- Carries one wheel axle of a stair-climbing robot, so that blows do not reach the gearbox. 200 a year.
- Datum: the body's outer mounting face, distances outward.
- Body: 60 mm hole, 9 mm deep behind the face. Behind it sits the gearbox, with a 50 mm pilot 3 mm high and four M8 threads on an 85 mm circle.
- Bearings: two 6204 (20 x 47 x 14), at 19 to 33 and 43 to 57 mm. As a pair they must be held both ways. The axle with its bearings goes in from the body side.
- Seal: 25 x 35 x 7, outside the bearings.
- Wheel hub: turns round the outer end in a pocket of 66 mm bore, whose floor is at 67 mm.
- Load: 870 N at 80.5 mm, the whole laden robot on one wheel.
- Wet, gritty surroundings.

Gearbox, bearings and seal must share one axis, so I turn the housing from 6061 bar and cut spigot, bearing bore and seal bore in one chucking. The 59.8 mm spigot centres in the body, and its 50 mm bore takes the gearbox pilot.

The bearing bore is open toward the body for the loaded axle. A shoulder of 41 mm bore stops the outer bearing at 57 mm, and a circlip in a 49.5 mm groove holds the inner one at 19 mm. The seal seat follows the shoulder and ends at 65 mm, 2 mm short of the hub's pocket floor.

The barrel is 55 mm outside, which leaves 5.5 mm all round in the pocket. Its thinnest section is beside the flange, where the bore is still 50 mm. There 870 N x 72.5 mm = 63 N m, on a section modulus of 5,180 mm³, gives 12 MPa. The flange is 102 mm across and 8 mm thick, with four clearance holes so that the M8 screws reach the gearbox. Powder coating keeps off the wet. Spigot and bores are masked for it: a coat of 0.08 mm would make the bearing bore 0.16 mm too tight.

CAD program (CadQuery, mm):

```python
"""Bearing housing."""

import cadquery as cq

CLEAR = {3: 3.4, 4: 4.5, 5: 5.5, 6: 6.6, 8: 9}  # ISO 273 medium
LEAD = 0.5  # lead-in chamfer
COLLAR_XS = (203, 208)
SLEEVE_L = 10
BEARING_D = 47
BEARING_W = 14
BEARING_XS = (COLLAR_XS[1], COLLAR_XS[1] + BEARING_W + SLEEVE_L)
GEAR_PILOT_D = 50
HOUSING_D, HOUSING_L, FLANGE_D, FLANGE_T, SPIGOT_D, FLANGE_PCD = 55, 65, 102, 8, 60, 85
SEAL_D = 35
SEAL_W = 7
CIRCLIP_D = 49.5
SHEET = 3
TUB_X = 183
BRACE_T = 6
BRACE_X = TUB_X + BRACE_T


def turned(profile):
    """Revolves a profile of (diameter, z)."""
    points = [(d / 2, z) for d, z in profile]
    return cq.Workplane("XZ").polyline(points).close().revolve(360, (0, 0, 0), (0, 1, 0))


def led_in(d, z0, z1, way=1):
    """A stretch of profile with a lead-in at both ends; way is -1 in a bore."""
    return [(d - 2 * way * LEAD, z0), (d, z0 + LEAD), (d, z1 - LEAD), (d - 2 * way * LEAD, z1)]


BEARING_Z0, BEARING_Z1 = BEARING_XS[0] - BRACE_X, BEARING_XS[1] + BEARING_W - BRACE_X
SPIGOT_L, GROOVE_W = BRACE_T + SHEET - 0.5, 1.85
HOUSING_OUTSIDE = [*led_in(SPIGOT_D - 0.2, -SPIGOT_L, 0)[:2], (SPIGOT_D - 0.2, 0), *led_in(FLANGE_D, 0, FLANGE_T), (HOUSING_D, FLANGE_T), *led_in(HOUSING_D, 0, HOUSING_L)[2:]]
HOUSING_INSIDE = [*led_in(GEAR_PILOT_D, -SPIGOT_L, 0, -1)[:2], (GEAR_PILOT_D, BEARING_Z0 - 8), (BEARING_D, BEARING_Z0 - 5), (BEARING_D, BEARING_Z1),  # 47 H7
                  (41, BEARING_Z1), (41, HOUSING_L - SEAL_W), (SEAL_D, HOUSING_L - SEAL_W), *led_in(SEAL_D, 0, HOUSING_L, -1)[2:]]

groove = cq.Workplane("XY", origin=(0, 0, BEARING_Z0 - GROOVE_W)).circle(CIRCLIP_D / 2).extrude(GROOVE_W)

housing = (
    turned(HOUSING_OUTSIDE + HOUSING_INSIDE[::-1])
    .cut(groove)  # DIN 472 groove
    .copyWorkplane(cq.Workplane("XY", origin=(0, 0, FLANGE_T)))
    .polarArray(FLANGE_PCD / 2, 45, 360, 4)
    .hole(CLEAR[8])
)

result = housing
```
